- Core of a cart wheel; a polyurethane tyre, 130 across and 45 wide, is cast onto it.
- Datum: the end face of the axle, outward positive.
- Axle 35 across, with an M8 thread in its end and a key 10 × 8 × 32 centred at -21, standing 3 proud.
- End washer under the screw's head: 34 across and 4 thick, with a spigot 19.8 across and 3 long that enters the hub.
- The wheel must come off outward with one screw.
- Room: bolt heads at -44.3 inside; a moving skirt at +9.2 outside, whose lower edge is 19 to 59 above the axle's middle.
- Load: 4.3 kN radial; up to 99 N m on a driven wheel, when the other one on its axle has no grip.
- Cold store, washed floors.
- 800 a year.

One screw can hold the wheel if the hub closes over the axle's end. The bore, 35.04 mm and 40 mm deep, therefore stops at a 5 mm web with a 20 mm hole, and the screw, through the end washer, clamps this web against the axle.

As drawn, the wheel still doesn't come off with this one screw: the tyre reaches 65 mm above the axle's middle and the skirt, even when raised, hangs down to 59 mm, so the beam has to come off first. The skirt must get a notch over each wheel, 70 mm wide and 8 mm high. Its edge there then rises to 67 mm, and the wheel passes under it while the beam is up.

The hub is turned from 6061 aluminium, 84 mm across and 45 mm wide, which leaves 23 mm of tyre. Three grooves in the rim, 5 mm wide and 2 mm deep, lock the tyre sideways in addition to the bond.

The keyway is milled from the inner face and stops 2 mm before the web, so the web stays whole. Its top is round, but its flanks are straight past the key's full height. At 99 N m the key presses with 5.2 kN on 22 × 3 mm, or 79 MPa, which this alloy bears in temper T6: it is a third of the yield strength of 240 MPa.

CAD program (build123d, mm):

```python
"""Wheel hub. z points outward and is 0 on the hub's outer face; the axle's end lies on z = -5. The keyway points to +x; it is milled from the inner face, and so has a round top."""

from collections import namedtuple
from build123d import *

LEAD_IN, SLIP = 0.5, 0.04  # chamfer of bores and shaft ends; play of a hub on its shaft
AXLE_D = 35
WHEEL_W = 45
HUB_D = 84
RIM_GROOVE = (5, 2)
RIM_GROOVE_Z = (-10, -22.5, -35)
HUB_WEB, WEB_HOLE, HUB_KEYWAY = 5, 20, 38  # the end washer clamps the hub's web against the axle's end; depth of the blind keyway
Key = namedtuple("Key", "wide high in_shaft in_hub")
KEYS = {**dict.fromkeys((19, 20), Key(6, 6, 3.5, 2.8)), **dict.fromkeys((32, 35), Key(10, 8, 5, 3.3))}  # DIN 6885, by shaft
DOWN = (Align.CENTER, Align.CENTER, Align.MAX)


def at(point, z=(0, 0, 1), x=None):
    """A place: where a piece's origin and its z and x axes lie."""
    return Plane(origin=point, x_dir=x or ((0, 1, 0) if abs(z[0]) > 0.9 else (1, 0, 0)), z_dir=z).location


def make_hub_form():
    """The hub's outside; its outer face is on z = 0."""
    wide, deep = RIM_GROOVE
    with BuildPart() as form:
        Cylinder(HUB_D / 2, WHEEL_W, align=DOWN)
        with BuildSketch(Plane.XZ):
            with Locations(*[(HUB_D / 2, z) for z in RIM_GROOVE_Z]):
                Rectangle(2 * deep, wide)
        revolve(axis=Axis.Z, mode=Mode.SUBTRACT)
    return form.part


key = KEYS[AXLE_D]
with BuildPart() as hub:
    add(make_hub_form())
    with Locations(at((0, 0, -WHEEL_W), (0, 0, -1))):
        CounterBoreHole(WEB_HOLE / 2, (AXLE_D + SLIP) / 2, WHEEL_W - HUB_WEB)
    rims = hub.edges().filter_by(GeomType.CIRCLE).group_by(Axis.Z)
    chamfer([rims[0].sort_by(SortBy.RADIUS)[0], rims[-1].sort_by(SortBy.RADIUS)[0]], LEAD_IN)
    with BuildSketch(Plane.XY.offset(-WHEEL_W)):
        SlotCenterPoint((AXLE_D / 4, 0), (AXLE_D / 2 + key.in_hub, 0), key.wide)
    extrude(amount=HUB_KEYWAY, mode=Mode.SUBTRACT)

result = hub.part
```
